- Job: join the base of a welding station where a lengthwise beam butts against the side of a cross beam. It lies on the flush undersides.
- Datum: the butt line, at the lengthwise beam's middle.
- Both beams are aluminium profile, 160 wide and 80 high, with 8 mm T-slots for M8 nuts.
- Slots of the lengthwise beam run 20 and 60 mm either side of its middle. Those of the cross beam run 20, 60, 100 and 140 mm beyond the butt line.
- Load at one joint: 1.5 kN down, plus 330 N m that rolls the lengthwise beam about its own axis.
- The floor is 50 mm below the beams.
- 80 a year, in a dry workshop.

The rolling moment decides this plate. I use the outer slots of the lengthwise beam, 120 mm apart, so 330 N m becomes 2.75 kN up on one side and down on the other. With half the weight, one side passes 3.5 kN across the 45 mm between the screw rows next to the butt line.

I laser-cut it from 6 mm S235. Half the plate, 118 mm wide beside the screw hole and held flat by both rows, then bends at about 110 MPa, under half of yield. The outline is a T: 280 mm wide over the cross beam, tapering to 160 mm at the end of the stem, flush with the lengthwise beam's sides. Eight 9 mm holes take M8 screws, four to each beam. On the cross beam they use the slots at 20 and 100 mm, spread 240 mm apart.

Corners have a 10 mm radius. The plate is tumbled and zinc-plated. With 8 mm screw heads it leaves 36 mm to the floor.

The part in build123d (millimetres):

```python
"""Joint plate."""

from build123d import *

UP = (0, 0, 1)
UNDER = (Align.CENTER, Align.CENTER, Align.MAX)


def four(x, y, z, about=(0, 0)):
    return [(about[0] + i * x, about[1] + j * y, z) for j in (-1, 1) for i in (-1, 1)]


CLEARANCE = {2.5: 2.9, 3: 3.4, 4: 4.5, 5: 5.5, 6: 6.6, 8: 9}
GRID = 40
BEAM_W = 160
JOINT_T, JOINT_W, JOINT_LEG = 6, 280, 120  # T-plates under both joints
JOINT_ON_BEAM, JOINT_ON_SPINE = four(120, GRID, 0, (0, 1.5 * GRID)), four(1.5 * GRID, 35, 0, (0, -60))


def facing(way, points):
    return [Location(Plane(origin=p, z_dir=way)) for p in points]


def drill(d, depth, way, points):
    """Plain holes, from points on a face that looks along way."""
    with Locations(*facing(way, points)):
        Cylinder(d / 2, depth, align=UNDER, mode=Mode.SUBTRACT)


with BuildPart() as plate:
    with BuildSketch() as shape:
        Polygon((-BEAM_W / 2, -JOINT_LEG), (BEAM_W / 2, -JOINT_LEG), (JOINT_W / 2, 0), (JOINT_W / 2, JOINT_LEG), (-JOINT_W / 2, JOINT_LEG), (-JOINT_W / 2, 0), align=None)
        fillet(shape.vertices(), 10)
    extrude(amount=-JOINT_T)
    drill(CLEARANCE[8], JOINT_T, UP, JOINT_ON_BEAM + JOINT_ON_SPINE)

result = plate.part
```
